Please design the lower skin of an aileron, 299.5 mm long. x runs aft from the hinge line, and lengths run from the inner end.

The underside is flat. The hinge lies 5.65 above it, and the aileron turns 20° each way; the wing's rear edge is at x -0.5. The trailing edge is at x 23.5, where this skin meets the upper one. Above it are a foam wedge and a nylon horn block, both bonded on. The horn's blade, 1.5 thick, comes down through the skin 9 from the inner end, between x 2.4 and 9.7. The horn is in place first. Air load is under 1 kPa, in rain. Port and starboard ailerons are mirror images; 120 skins a year in all.

A flat strip of phenolic laminate, 0.3 thick, is light, and the foam behind it keeps it from buckling under so small a load. It is laser-cut, so the slot costs nothing extra.

The front edge stands at x 2.5. With the aileron 20° down it moves to 2.5 × cos 20° - 5.65 × sin 20° = 0.4, which leaves 0.9 mm to the wing.

The slot for the horn is 2 wide, 0.25 clear on each side of the blade, and 8 deep, to x 10.5. It is open at the front, because the blade begins at x 2.4, just ahead of the skin's edge. The skin can therefore slide on from behind, with the horn already in place.

Because the strip is flat and has no outer face of its own, the port one is the same piece turned over, and one cutting file serves both.

CAD program (build123d, mm):

```python
"""Aileron bottom, as it lies to starboard.

The hinge line is at x 449.5, the inner end at y -149.75 and the underside at z 33.5.
"""

from build123d import *

TE_X = 473
WING_Z = 33.5
SKIN = 0.3
HINGE_X = 449.5
HINGE_GAP = 1
LOWER_GAP = 3
AILERON_Y = (28.5, 328)
LINK_Y = 37.5
HORN_PIN = (452, 29)
CUT = Mode.SUBTRACT


def block(xs, ys, zs, mode=Mode.ADD):
    with Locations((min(xs), min(ys), min(zs))):
        Box(*(abs(b - a) for a, b in (xs, ys, zs)), align=Align.MIN, mode=mode)


CORE_END = HINGE_X - HINGE_GAP / 2
AILERON_L = AILERON_Y[1] - AILERON_Y[0]
HORN_Y = LINK_Y - sum(AILERON_Y) / 2  # of the starboard aileron, from its middle

with BuildPart() as skin:
    block((CORE_END + LOWER_GAP, TE_X), (-AILERON_L / 2, AILERON_L / 2), (WING_Z, WING_Z + SKIN))
    block((0, HORN_PIN[0] + 8), (HORN_Y - 1, HORN_Y + 1), (0, 60), CUT)

result = skin.part
```
